Soup spilled on the robot's head runs down to the neck, and it must not get into the body below.

At the neck a flat steel deck lies under an aluminium collar plate, both leaning 17 degrees forward. With the collar's screws tight, the gap between the two faces is 3.2 mm. From the neck's centre, the collar has a bore of 50 mm radius, and the deck is closed out to 66 mm, where large windows begin. Your piece closes the gap between deck and collar, so that a spill fills up inside and runs off over the collar's edge. At the low side it then stands about 6 mm deep.

The collar comes off when a dealer works on the neck, and has to seal again afterwards. The piece shouldn't be seen through the bore. One per robot, 120 a year.

Six millimetres of soup is hardly any pressure, so a soft ring that follows both faces is enough. I use closed-cell foam, because open cells would soak the liquid up and pass it on.

The ring is 4.5 mm thick. A stiff collar would squeeze it to 3.2 mm, which is 29%. Soft EPDM foam then pushes back with about 0.03 N/mm2, or 85 N on the ring's 2800 mm2. The 2 mm collar is held only by its screws, 136 mm from the centre, so its inner edge bows up by 0.3 to 0.5 mm. That leaves a squeeze of about 20%, still enough to take up unevenness in two painted plates.

It has to lie between 50 and 66 mm from the centre. I make it 104 mm inside and 120 mm outside. That sets it 2 mm back from the collar's bore, out of sight, and 6 mm from the deck's windows, so it rests on whole steel all round. The band is 8 mm wide.

It is cut flat from sheet by laser, in one piece, with no joint to leak. Bonded to the deck, it stays put when the collar comes off.

CAD program (build123d, mm):

```python
"""Neck gasket."""

from functools import cache
from build123d import *

NECK_GASKET = (120, 104, 4.5)
STANDING = (Align.CENTER, Align.CENTER, Align.MIN)
CUT = Mode.SUBTRACT


def rod(d, z0, z1, at=((0, 0),), mode=Mode.ADD):
    with Locations(*[(x, y, z0) for x, y in at]):
        Cylinder(d / 2, z1 - z0, align=STANDING, mode=mode)


@cache
def make_neck_gasket():
    """Closed-cell foam round the collar's bore, drawn uncompressed. The deck is whole inside it, so that a spill runs on over the collar and down the outside."""
    with BuildPart() as gasket:
        rod(NECK_GASKET[0], 0, NECK_GASKET[2])
        rod(NECK_GASKET[1], 0, NECK_GASKET[2], mode=CUT)
    return gasket.part


result = make_neck_gasket()
```
